A depth camera on a robot's mast tilts 45° up and down. This bracket joins it to the tilt servo.

- Origin: on the tilt axis, which runs along x. The camera looks toward -y.
- Servo horn: face at x 14.5, 16 mm across, four M2 threads on a 12 mm circle, at 45° to y and z when the camera is level.
- Camera: 90 x 25 x 25 mm, 72 g. Its back lies at y -21.5, with two M3 threads at x ±22.5, z 12. They accept 3 mm of screw and no more.
- Clearance: the servo and its holder reach 11 mm in front of the axis, from 42 mm below it to 10.5 mm above. Sideways they span x -17.7, at their screw heads, to x 11.5; only the horn stands out further. Nothing may touch them anywhere in the tilt.
- The servo stalls at 0.52 N m.
- Volume: two a year.

The horn faces sideways and the camera's back faces the axis, so the bracket is an L: an arm on the horn and a plate behind the camera. It is one solid ABS print, made with the camera's face down on the bed, which leaves that face flat.

The plate is 5 mm thick because of the camera's shallow threads: an M3 × 8 screw then enters by exactly 3 mm. It measures 55 by 24 mm, enough to surround both holes.

Its rear face lies 16.5 mm in front of the axis. With the camera 45° down, the lower edge comes in to 16.5 × cos 45° = 11.7 mm, 0.7 mm clear of the servo's holder. A thicker plate would use that up.

The arm is 4.2 mm thick. It starts as an 18 mm disc round the horn and widens to the plate's full height, so the corner where they meet is the deepest section.

The model, in FreeCAD:

```python
"""Camera bracket."""

import math

import FreeCAD as App
import Part
from FreeCAD import Vector

CLEAR = {2: 2.4, 2.2: 2.5, 2.5: 2.9, 3: 3.4, 4: 4.5, 8: 9}
MICRO_HORN_FACE = 14.5
MICRO_HORN_D = 16
MICRO_PCD = 12
BRACKET_T = 4.2  # the arm's thickness
CAMERA_BACK = 21.5
CAMERA_RISE = 12
CAMERA_HOLES = 45
CAMERA_PLATE_T = 5
SIDES = (-1, 1)


def circle_of(count, pcd, x, start=0):
    angles = [math.radians(start + 360 * k / count) for k in range(count)]
    return [Vector(x, pcd / 2 * math.cos(a), pcd / 2 * math.sin(a)) for a in angles]


def holes(spots, d, depth, along):
    return [Part.makeCylinder(d / 2, depth, s, along) for s in spots]


MICRO_HORN_SPOTS = circle_of(4, MICRO_PCD, MICRO_HORN_FACE, 45)
CAMERA_SPOTS = [Vector(s * CAMERA_HOLES / 2, -CAMERA_BACK, CAMERA_RISE) for s in SIDES]

plate = CAMERA_PLATE_T - CAMERA_BACK
horn_r = MICRO_HORN_D / 2 + 1

boss = Part.makeCylinder(horn_r, BRACKET_T, Vector(MICRO_HORN_FACE, 0, 0), Vector(1, 0, 0))
outline = [(0, horn_r), (plate, 2 * CAMERA_RISE), (plate, 0), (0, -horn_r), (0, horn_r)]
profile = Part.makePolygon([Vector(MICRO_HORN_FACE, y, z) for y, z in outline])
arm = Part.Face(profile).extrude(Vector(BRACKET_T, 0, 0))

width = CAMERA_HOLES + 10
camera_plate = Part.makeBox(width, CAMERA_PLATE_T, 2 * CAMERA_RISE, Vector(-width / 2, -CAMERA_BACK, 0))
corners = [e for e in camera_plate.Edges if e.BoundBox.YLength > CAMERA_PLATE_T / 2]
camera_plate = camera_plate.makeFillet(3, corners)

bracket = camera_plate.multiFuse([arm, boss]).removeSplitter()
bracket = bracket.cut(
    holes(MICRO_HORN_SPOTS, CLEAR[2], BRACKET_T, Vector(1, 0, 0))
    + holes(CAMERA_SPOTS, CLEAR[3], CAMERA_PLATE_T, Vector(0, 1, 0))
)

result = bracket
Part.show(result)
```
